Two AA cells lie side by side, 15.5 mm between axes, and point opposite ways. At one end of their holder a single contact has to join them in series: it presses on the minus end of one cell and leads to the plus contact of the other. That plus contact is a rivet on its cell's axis, with a 3 mm shank and a 4.8 mm head; there is no rivet behind the minus end. A partition between the cells leaves a 1 mm gap along the end wall, open at the top. The minus end stands 3.0 to 4.4 mm from the wall and needs about 2 N, at up to 1 A. The holder is assembled by hand, 50,000 times a year.

Made from one wire, the contact needs no joint between spring and link. It is 0.5 mm spring steel, nickel plated.

The pressing end is a cone of four turns, from 4 mm mean radius to 2.8 mm, about 8.5 mm high when free. At 0.48 N/mm it gives 2.0 N on the shortest cell. On the longest its widest coils already lie flat, which raises the force to about 2.9 N, and it is solid only at about 2.1 mm.

From the base coil the wire runs straight along the wall to an eye of 270 degrees round the rivet's shank. The straight part touches both circles as a tangent, so there is no sharp bend. The eye's centre comes 15.5 mm from the cone's axis. Being 0.5 mm thick and flat there, the wire drops into the 1 mm gap from above. The rivet holds the eye, and the cell itself keeps the cone against the wall.

CAD program (CadQuery, mm):

```python
"""Bridge spring: a cone whose tail runs across to an eye at the other cell's plus contact, which puts the cells in series.

The end wall is z = 0 and the cone's axis is z; -y points up in the holder, but for a lean of 8 degrees."""

from math import asin, cos, degrees, pi, radians, sin
import cadquery as cq

CELL_X = 7.75
SPRING_WIRE, SPRING_EYE_R, SPRING_BASE_R, SPRING_TIP_R = 0.5, 1.85, 4, 2.8
SPRING_TURNS = 4
SPRING_H = 8
BRIDGE_EYE = 270
BRIDGE_LEAN = degrees(asin((SPRING_BASE_R - SPRING_EYE_R) / (2 * CELL_X)))
BRIDGE_RUN = 2 * CELL_X * cos(radians(BRIDGE_LEAN))


def polar(r, angle):
    return r * cos(radians(angle)), r * sin(radians(angle))


def contact_spring(flat_part):
    """Wire that lies flat on the wall up to (0, -SPRING_BASE_R), and from there winds anticlockwise into a cone."""
    count = 12 * SPRING_TURNS
    cone = [(*polar(SPRING_BASE_R + (SPRING_TIP_R - SPRING_BASE_R) * k / count, 30 * k - 90), SPRING_H * k / count) for k in range(count + 1)]
    path = cq.Workplane("XY", origin=(0, 0, SPRING_WIRE / 2)).spline(
        cone,
        tangents=[(1, 0, 0), (1, 0, SPRING_H / SPRING_TURNS / (2 * pi * SPRING_TIP_R))],
        scale=False,
    )
    coils = (
        cq.Workplane("YZ", origin=(0, -SPRING_BASE_R, SPRING_WIRE / 2))
        .circle(SPRING_WIRE / 2)
        .sweep(path)
    )
    return flat_part.union(coils)


bridge_start = (-BRIDGE_RUN, -SPRING_BASE_R, SPRING_WIRE / 2)
eye = (
    cq.Workplane("YZ", origin=bridge_start)
    .circle(SPRING_WIRE / 2)
    .revolve(BRIDGE_EYE, (SPRING_EYE_R, 0, 0), (SPRING_EYE_R, -1, 0))
)
flat_part = (
    cq.Workplane("YZ", origin=bridge_start)
    .circle(SPRING_WIRE / 2)
    .extrude(BRIDGE_RUN)
    .union(eye)
)

result = contact_spring(flat_part)
```
